Battery and electronics of an inspection vehicle travel in a dry cylinder at up to 80 m in the sea. This part is the cylinder's wall.
- Outside pressure: 0.8 MPa, on the wall and, through the doors, on the ends.
- Each end goes into a flange socket of 260.1 mm diameter and 40 mm depth. The sockets' bottoms are 460 mm apart. The joint is permanent and watertight.
- Two saddles of 130 mm radius carry it from below.
- The chassis inside sweeps a circle of 233 mm and slides in from one end; nothing may catch it.
- Cost matters more than mass.
- Made in a plain workshop, 2 a year.

A thin wall under outside pressure buckles long before it crushes, so stiffness sets the thickness. PVC pressure pipe is cheap, doesn't corrode and can be solvent-cemented into a socket of the same plastic. With E = 3,000 MPa, 460 mm of length and ends held round, a 10 mm wall buckles at about 1.5 MPa, nearly twice the sea's 0.8. At 7 mm it would go at 0.6. The hoop stress at 10 mm is only 0.8 x 260 / 20 = 10.4 MPa.

I start from 280 x 20.6 mm pipe and turn the outside to 260 mm, which gives a round, true seat for the cement. The bore stays raw between the ends. It may lie anywhere from 234.2 to 239.7 mm, which still clears the chassis, but the wall has to be gauged all round for the least 10 mm.

Each mouth is bored to 240 mm, more than the largest raw bore, for 24 mm, and runs out in a cone, 10 mm long at the nominal bore of 236 mm, so no step is left to catch the chassis. This thinner part lies wholly inside the 40 mm socket. A slim outside chamfer leads the end in.

The part in build123d (millimetres):

```python
"""Hull tube."""

from build123d import *

HULL_D = 260
HULL_L = 500
HULL_BORE = 236
TUBE_MOUTH, TUBE_RELIEF, TUBE_CONE = 240, 24, 10    # each end is bored out, so that the raw bore leaves no step
FLANGE_LAND = 20
TUBE_L = HULL_L - 2 * FLANGE_LAND


def section(points):
    """Half section (radius, z) of a round piece."""
    with BuildSketch(Plane.XZ) as half:
        Polygon(*points, align=None)
    return half.sketch


TUBE_END = [(HULL_D / 2, TUBE_L / 2 - 2), (HULL_D / 2 - 0.7, TUBE_L / 2), (TUBE_MOUTH / 2, TUBE_L / 2),
            (TUBE_MOUTH / 2, TUBE_L / 2 - TUBE_RELIEF), (HULL_BORE / 2, TUBE_L / 2 - TUBE_RELIEF - TUBE_CONE)]
points = [*TUBE_END, *[(r, -z) for r, z in reversed(TUBE_END)]]

with BuildPart() as piece:
    revolve(section(points), Axis.Z)

result = piece.part
```
